Dust and coolant mist must be kept from a motor's front bearing for 20,000 hours, by a ring that turns with the shaft at 3,000 rpm and touches nothing fixed. Measured back from the flange face, the flange has a 39.6 mm bore from 6.3 mm to 12.7 mm, where an inward lip begins. The ring is pressed on a sleeve of 25.03 mm, against a collar whose front face is at 12.3 mm. The space around it will be packed with grease. Bearing play and fits can move the shaft a few hundredths of a millimetre sideways. The yearly quantity is 5,000.

With no contact allowed, the narrow gap and the grease in it do the sealing. The outside is 39 mm, which leaves 0.3 mm all round: several times the shaft's possible movement, yet narrow enough to hold grease.

Two grooves, 1.1 mm wide and 1.5 mm deep, divide the outside into three lands. They store grease and interrupt the straight path along the bore. The ring is 6 mm long, so it starts level with the bore's front edge and ends 0.4 mm before the lip, where the gap turns inward.

It carries no load but its press fit, a 25.00 mm bore on 25.03. Free-cutting steel therefore does, turned complete from bar in one clamping. Zinc plating protects the face that meets the coolant.

The part in FreeCAD (millimetres):

```python
"""Labyrinth ring. z = 0 is its front face, 6.3 behind the flange face, and z points forward, out of the motor."""

import FreeCAD as App
import Part
from FreeCAD import Vector

SLEEVE_D, LABYRINTH_D = 25, 39
LABYRINTH_L = 6
LABYRINTH_GROOVE = (1.1, 1.5)


def half_section(points):
    """A half section in the XZ plane."""
    corners = [Vector(x, 0, z) for x, z in points]
    return Part.Face(Part.makePolygon(corners + corners[:1]))


def bush_bore(d, length, edge=0.3):
    """A chamfered bore from z = 0 down."""
    return [(d / 2 + edge, 0), (d / 2, -edge), (d / 2, edge - length), (d / 2 + edge, -length)]


LABYRINTH_OUTSIDE = [(LABYRINTH_D / 2 - 0.3, 0), (LABYRINTH_D / 2, -0.3), (LABYRINTH_D / 2, 0.3 - LABYRINTH_L), (LABYRINTH_D / 2 - 0.3, -LABYRINTH_L)]
LABYRINTH_GROOVES = [-LABYRINTH_L * k / 3 for k in (1, 2)]

r, (width, depth) = LABYRINTH_D / 2, LABYRINTH_GROOVE
grooves = []
for z in LABYRINTH_GROOVES:
    top, bottom = z + width / 2, z - width / 2
    grooves += [(r, top), (r - depth, top), (r - depth, bottom), (r, bottom)]

outside = LABYRINTH_OUTSIDE[:2] + grooves + LABYRINTH_OUTSIDE[2:]
section = half_section(outside + bush_bore(SLEEVE_D, LABYRINTH_L)[::-1])
ring = section.revolve(Vector(0, 0, 0), Vector(0, 0, 1), 360)

result = ring
Part.show(result)
```
